A spraying drone of 22 kg stands on two of these rails, 500 a year, on rough ground and among chemicals. Each passes through two leg fittings of 16.2 mm bore and 24 mm length, centred 102 mm either side of its middle, with an M3 bolt through each, square to the leg. From 12 mm above the rail's axis, each fitting has a clamp ear that reaches 20 mm from the bolt toward the rail's end. Foam sleeves 170 mm long, 38 mm outside and 14.5 mm in bore are pushed over its ends and meet the ground. A 3 g landing puts 325 N on each rail, shared by its two ends.

In the landing each foam sleeve takes 162 N. With the rail 580 mm long, the sleeve's centre lies 103 mm outside the leg's bolt, which gives 16.7 N m there. A 6061-T6 tube of 16 × 1.5 mm has 227 mm³, so it sees about 74 MPa against a yield of 240. If one end takes the whole load, that doubles and the tube still holds.

The tube is sawn and drilled in a jig, and needs no bends, since foam covers both ends. The length leaves 188 mm beyond each bolt, so the 170 mm sleeves clear the body of each leg fitting by 6 mm. The clamp ear leaves only 168 mm, so it dents the sleeve's upper edge by 2 mm, which the soft foam takes. The 16 mm outside stretches their 14.5 mm bore, and they stay on by grip.

Two 3.4 mm holes stand 204 mm apart. They run square to the legs, so a landing load puts them near the neutral axis. Anodising protects the tube between the sleeves.

The model, in build123d:

```python
"""Skid: the rail lies along x from one end at x = 0, so its middle is at x = 290. The legs rise along z, and the bolts run along y."""

from build123d import *

CLEAR_M3 = 3.4
BOX_W = 52
LEG_Y = 102
SKID_D = 16
SKID_WALL = 1.5
SKID_L = 580


def rod(d, start, end, mode=Mode.ADD):
    """A cylinder from one point to another, in the part being built."""
    run = Vector(end) - Vector(start)
    add(Solid.make_cylinder(d / 2, run.length, Plane(origin=start, z_dir=run)), mode=mode)


def bore(d, start, end):
    rod(d, start, end, Mode.SUBTRACT)


def cross_hole(d, x, z=0):
    bore(d, (x, -BOX_W, z), (x, BOX_W, z))


SKID_HOLES = (SKID_L / 2 - LEG_Y, SKID_L / 2 + LEG_Y)
d = SKID_D
wall = SKID_WALL
length = SKID_L
holes = SKID_HOLES
hole_d = CLEAR_M3

with BuildPart() as piece:
    with BuildSketch(Plane.YZ):
        Circle(d / 2)
        Circle(d / 2 - wall, mode=Mode.SUBTRACT)
    extrude(amount=length)
    for x in holes:
        cross_hole(hole_d, x)

result = piece.part
```
